A parking prop on a display rover pushes a 36 mm steel rod out of the lower end of an upright tube, 50 mm outside and 47 mm inside. Design the bush that guides the rod there. The datum is the tube's end. Two opposite 4.5 mm holes cross the tube's wall 9 mm above it, for M4 × 6 button head screws. The actuator's body begins 20 mm above the datum, and a 40 mm shank on the rod rises to 10 mm below it. The rod travels 300 mm at 20 mm/s, a few times a day, through dry sand and dust. The axial load does not pass through the bush, which only steadies the rod. Four are needed a year.

The rod moves slowly and seldom, but in dust, so a plain phosphor bronze bush suits it better than a ball guide. It is turned and bored in one chucking, which keeps bore and outside concentric.

The spigot is 46.76 mm in diameter and 18 mm long. It slips into the tube and stops 2 mm short of the actuator. A 4 mm collar, as wide as the tube, seats on the tube's end and covers its edge; the shank still stays 6 mm below it.

The bore is 36.3 mm. The 0.3 mm of play lets the rod run if tube and actuator are slightly out of line.

That leaves a wall of 5.2 mm, tapped M4 at the two crossing holes. The screws reach 4.4 mm into it, so their tips stay clear of the rod.

The model, in build123d:

```python
"""Jack bush."""

from math import hypot
from build123d import *

JACK_TUBE_D = 50
JACK_WALL = 1.5
JACK_ROD_D = 36
DOWN = (Align.CENTER, Align.CENTER, Align.MAX)
CUT = Mode.SUBTRACT


def frame(origin, x, z):
    return Plane(origin, x_dir=x, z_dir=z).location


JACK_BUSH_OUTSIDE = [(JACK_TUBE_D / 2, -4, 1), (JACK_TUBE_D / 2, 0), (JACK_TUBE_D / 2 - JACK_WALL - 0.12, 0), (JACK_TUBE_D / 2 - JACK_WALL - 0.12, 18, 1)]
JACK_BUSH_INSIDE = [(JACK_ROD_D / 2 + 0.15, -4, 0.5), (JACK_ROD_D / 2 + 0.15, 18, 0.5)]


def chamfered(points):
    """A turned outline with its chamfers drawn out; the first and last corner lie on an end face."""
    out = []
    for k, (r, z, *size) in enumerate(points):
        if not size:
            out.append((r, z))
            continue
        for near in (k - 1, k + 1):
            if 0 <= near < len(points):
                dr, dz = points[near][0] - r, points[near][1] - z
                out.append((r + size[0] * dr / hypot(dr, dz), z + size[0] * dz / hypot(dr, dz)))
            else:
                out.append((r - size[0], z))
    return out


def bored(points):
    """The same for a bore, whose mouths open outward."""
    return [(-r, z) for r, z in chamfered([(-r, *rest) for r, *rest in points])]


def outline(points, plane=Plane.XZ):
    with BuildSketch(plane) as shape:
        with BuildLine():
            Polyline(*points, close=True)
        make_face()
    return shape.sketch


def half_section(outside, inside=None):
    outer = chamfered(outside)
    return outline(outer + (bored(inside) if inside else [(0, outer[0][1]), (0, outer[-1][1])])[::-1])


def drill(places, d, depth):
    """Holes that go down the -z of each place."""
    with Locations(*places):
        Cylinder(d / 2, depth, align=DOWN, mode=CUT)


def across(d, z):
    """The mouth of a hole through a round piece, along x."""
    return frame((d / 2, 0, z), (0, 1, 0), (1, 0, 0))


def clock_holes(d, z):
    """The two mouths of a hole through a round piece, along x."""
    return [Rot(0, 0, turn) * across(d, z) for turn in (0, 180)]


BUSH_SCREWS = clock_holes(JACK_TUBE_D, 9)

with BuildPart() as bush:
    revolve(half_section(JACK_BUSH_OUTSIDE, JACK_BUSH_INSIDE), Axis.Z)
    drill(BUSH_SCREWS, 4, JACK_TUBE_D / 2)

result = bush.part
```
